Turning this part through 90° inside a fixed sleeve sets how freely oil leaves a knee damper: wide open for the swing, finely graded just before it shuts, at up to 14 MPa. From the sleeve's lower shoulder, its 6 mm bore, which closes to 5.99 mm when the sleeve is pressed in, runs from 2.2 to 27 mm, in a hole 28 mm deep; two facing 3 mm inlets lie at 21 mm, and two facing 4 mm outlets, a quarter turn round, at 7.5 mm. A single 0.5 mm safety hole enters the bore at 22.4 mm, 24° past one outlet in the shutting direction; it must be open at the 90° stop, where the flexion valve rests without power, so that the knee yields slowly and doesn't lock. Below the bore come a lip seal for a 4 mm shaft, a 2 mm stop pin across the axis at -1.3 mm, and from -3 mm a drive coupler with a slot 2.1 mm wide and 4.2 mm deep; each knee has two, so 2,000 are needed a year.

A spool with equal slots on both sides feels the same pressure from both inlets, so nothing pushes it against the bore and a small motor can turn it. Each slot is 3 mm wide and leaves a 1.6 mm web. It faces its inlet when open and has passed it at 60°, since slot and port each cover 30° either side of their middle.

After that only a slit 0.4 mm high meters the oil. Its floor lies 2.1 mm from the axis, so it ends at 76°, and the inlets are shut beyond. From 79° a slot begins to uncover the safety hole, and at the 90° stop the hole is fully open: its far edge then lies 29° from the slot's middle, and the slot reaches 30°. A neck of 3.5 mm at the outlets lets oil leave at any angle.

The core is turned from stainless 420, then its slots, slits and the 2 mm tang for the coupler are milled and the pin's hole is reamed. The lands are hardened to 54 HRC and ground to 5.98 mm, 0.01 mm under the pressed-in bore, because leakage and wear depend on that fit. The 4 mm stem is ground for its seal.

CAD program (CadQuery, mm):

```python
"""Valve core."""

import cadquery as cq

BLOCK_Z = 44
SLEEVE_D = 10
VALVE_BORE_L = 28
CORE_D = 6
STOP_PIN_D = 2
STOP_PIN_Z = -1.3
GALLERY_Z = 51.5
THROTTLE_Z = 65
INLET_D, OIL_GROOVE_W, METER_W, METER_FLOOR = 3, 4.4, 0.4, 2.1
STEM_D = 4
STEM_SEAL_L = 2.2
CORE_NECK_D = 3.5
CORE_WEB = 1.6
STEM_L = 3
TANG_T = 2
TANG_L = 4
EDGE = 0.2

OUTLET_Z, INLET_Z = GALLERY_Z - BLOCK_Z, THROTTLE_Z - BLOCK_Z
STEM_TOP, CORE_L = STEM_SEAL_L + 0.4, VALVE_BORE_L - 0.2
CORE_SLOT_Z = OUTLET_Z - INLET_D / 2

stem = (
    cq.Workplane("XY", origin=(0, 0, -STEM_L - TANG_L))
    .circle(STEM_D / 2)
    .extrude(STEM_L + TANG_L + STEM_TOP)
    .faces("<Z")
    .chamfer(EDGE)
)
core = (
    cq.Workplane("XY", origin=(0, 0, STEM_TOP))
    .circle((CORE_D - 0.02) / 2)
    .extrude(CORE_L - STEM_TOP)
    .edges("%CIRCLE")
    .chamfer(EDGE)
    .union(stem)
)

neck = (
    cq.Workplane("XY", origin=(0, 0, OUTLET_Z - OIL_GROOVE_W / 2))
    .circle(SLEEVE_D / 2)
    .circle(CORE_NECK_D / 2)
    .extrude(OIL_GROOVE_W)
)
core = core.cut(neck)

for hand in (1, -1):  # the slots face the ports when open, and have passed them at 60 degrees
    slot = (
        cq.Workplane("YZ", origin=(hand * CORE_WEB / 2, 0, CORE_SLOT_Z + CORE_L / 2))
        .slot2D(CORE_L, INLET_D, 90)
        .extrude(hand * CORE_D)
    )
    # this slit then meters the stance's flow, and ends at 76 degrees
    slit = cq.Workplane("XY").box(CORE_D, SLEEVE_D, METER_W).translate((hand * (METER_FLOOR + CORE_D / 2), 0, INLET_Z))
    flat = (
        cq.Workplane("XY")
        .box(CORE_D, SLEEVE_D, 2 * TANG_L)
        .translate((hand * (TANG_T + CORE_D) / 2, 0, -STEM_L - TANG_L))
    )
    core = core.cut(slot).cut(slit).cut(flat)

stop_pin_hole = (
    cq.Workplane("XZ", origin=(0, 0, STOP_PIN_Z))
    .circle((STOP_PIN_D - 0.02) / 2)
    .extrude(STEM_D, both=True)
)
result = core.cut(stop_pin_hole)
```
